This arm carries one drive wheel of a 75 kg robot, with its gearmotor, and lets the wheel follow the floor.

Positions are from the wheel axis, at the arm's middle plane.

- Pivot: 120 mm ahead, 32 mm below. Two pressed-in bushes, 14 mm outside with 1 mm flanges, run between cheeks 32.2 mm apart.
- Gearmotor on the inboard face: 40 mm pilot, four M5 threads on a 52 mm circle.
- Bearing housing on the outboard face: 66 mm across, centred in the same bore. The same long screws clamp both.
- Spring: upright, 26 mm across, 65 mm behind, its foot 8 mm below the axis. An 8 mm rod fixed to the chassis runs through it and past the arm. Two buffers on the rod, 18 mm across, stop the arm: one inside the spring from above, one from below.
- Travel: 10 mm down, and up to 15 mm up in a shock.
- Load: at worst 740 N at the wheel, 55 mm outboard.
- Make 400 a year.

Gearmotor and wheel bearings share one bore, and the wheel runs true only if bore and pivot are parallel. I mill the arm from 6061-T6 flat bar and cut the outline and both bores in one set-up.

It is 30 mm thick, so that with the two flanges it leaves 0.2 mm between the cheeks. The boss is 68 mm across and backs the whole 66 mm housing.

A tail 12 mm thick reaches back to the spring. The wheel's 740 N needs 740 × 120 / 185 = 480 N there. At the boss, 31 mm away, that bends a 30 × 12 mm section to about 21 MPa.

The spring sits in a pocket 2 mm deep, which leaves 10 mm under it. The pocket is 3 mm longer than it is wide, because the tail moves on an arc while the rod stands still. For the same reason the rod passes through a slot of 19 × 11 mm, set 2 mm further back than the rod.

CAD program (FreeCAD, mm):

```python
"""Swing arm, drawn about the wheel axis at its middle plane: x looks to the rear, y up, z along the axle. REAR, the way of the cuts, therefore points up here."""

import math
import FreeCAD as App
import Part
from FreeCAD import Vector

REAR = Vector(0, 1, 0)
CLEAR = {2.9: 3.2, 3: 3.4, 4: 4.5, 5: 5.5, 6: 6.6, 8: 9}
ARM_W = 30
ARM_L = 120
ARM_BOSS_R = 34
ARM_EYE_R = 14
ARM_DROP = 32  # the pivot lies below the axle, so that traction lifts the chassis by only 0.36 of its force
TAIL_Y, TAIL_Z, TAIL_END, SEAT_DEPTH, SEAT_SLIDE = 65, (-18, -6), 20, 2, 3  # the spring's seat, from the axle
ROD_SLOT, ROD_SLOT_Y = (19, 11), TAIL_Y + 2  # the tail swings on an arc, and stays clear of the guide rod at 15 of wheel lift
GEARBOX_PILOT = 40
GEARBOX_PCD = 52
SPRING_D = 26
BUSH_D = 14


def four(w, h=None):
    return [(i * w / 2, j * (h or w) / 2) for i in (-1, 1) for j in (-1, 1)]


def bores(shape, seats, d, z0, z1):
    return shape.cut([Part.makeCylinder(d / 2, z1 - z0, Vector(x, y, z0)) for x, y in seats])


CENTRE = [(0, 0)]


def line(a, b):
    return Part.LineSegment(a, b).toShape()


def arc(a, b, c):
    return Part.Arc(a, b, c).toShape()


def boss_fillet(along, out, offset, r=8):
    """The fillet between the boss and a straight side: its points on the boss, at its middle and on the side."""
    reach = ARM_BOSS_R + r
    centre = out * (offset + r) + along * math.sqrt(reach**2 - (offset + r) ** 2)
    middle = (centre * (1 / reach) + out).normalize()
    return centre * (ARM_BOSS_R / reach), centre - middle * r, centre - out * r


def arm_outline():
    (low, high), end = TAIL_Z, TAIL_Y + TAIL_END
    r = 2
    k = r * (1 - math.sqrt(0.5))
    eye = Vector(-ARM_L, -ARM_DROP, 0)
    along = Vector(eye).normalize()
    up = Vector(along.y, -along.x, 0)

    tail_low = boss_fillet(Vector(1, 0, 0), Vector(0, -1, 0), -low)
    tail_high = boss_fillet(Vector(1, 0, 0), Vector(0, 1, 0), high)
    arm_high = boss_fillet(along, up, ARM_EYE_R)
    arm_low = boss_fillet(along, up * -1, ARM_EYE_R)
    eye_high = eye + up * ARM_EYE_R
    eye_low = eye - up * ARM_EYE_R

    return Part.Face(Part.Wire([
        arc(*tail_low),
        line(tail_low[2], Vector(end - r, low, 0)),
        arc(Vector(end - r, low, 0), Vector(end - k, low + k, 0), Vector(end, low + r, 0)),
        line(Vector(end, low + r, 0), Vector(end, high - r, 0)),
        arc(Vector(end, high - r, 0), Vector(end - k, high - k, 0), Vector(end - r, high, 0)),
        line(Vector(end - r, high, 0), tail_high[2]),
        arc(*tail_high[::-1]),
        arc(tail_high[0], Vector(0, ARM_BOSS_R, 0), arm_high[0]),
        arc(*arm_high),
        line(arm_high[2], eye_high),
        arc(eye_high, eye + along * ARM_EYE_R, eye_low),
        line(eye_low, arm_low[2]),
        arc(*arm_low[::-1]),
        arc(arm_low[0], Vector(0, -ARM_BOSS_R, 0), tail_low[0]),
    ]))


GEARBOX_HOLES = four(GEARBOX_PCD / math.sqrt(2))


def slot_face(x, y, length, width):
    """A slot along x, square to y, with its overall length."""
    r = width / 2
    x0, x1 = x - length / 2 + r, x + length / 2 - r
    return Part.Face(Part.Wire([
        line(Vector(x0, y, -r), Vector(x1, y, -r)),
        arc(Vector(x1, y, -r), Vector(x1 + r, y, 0), Vector(x1, y, r)),
        line(Vector(x1, y, r), Vector(x0, y, r)),
        arc(Vector(x0, y, r), Vector(x0 - r, y, 0), Vector(x0, y, -r)),
    ]))


def tail_slots():
    """The spring's seat, and the slot for the guide rod."""
    seat_w = SPRING_D + 1
    seat = slot_face(TAIL_Y + SEAT_SLIDE / 2, TAIL_Z[1] - SEAT_DEPTH, SEAT_SLIDE + seat_w, seat_w)
    slot = slot_face(ROD_SLOT_Y, TAIL_Z[0], *ROD_SLOT)
    return seat, slot


half = ARM_W / 2
arm = arm_outline()
arm.translate(Vector(0, 0, -half))
arm = arm.extrude(Vector(0, 0, ARM_W))
arm = bores(arm, CENTRE, GEARBOX_PILOT, -half, half)
arm = bores(arm, [(-ARM_L, -ARM_DROP)], BUSH_D, -half, half)
if arm.ShapeType != "Solid":
    arm = arm.Solids[0]
arm = arm.makeChamfer(0.5, [e for e in arm.Edges if isinstance(e.Curve, Part.Circle) and e.isClosed()])
arm = bores(arm, GEARBOX_HOLES, CLEAR[5], -half, half)
for slot in tail_slots():
    arm = arm.cut(slot.extrude(REAR * 600))

result = arm
Part.show(result)
```
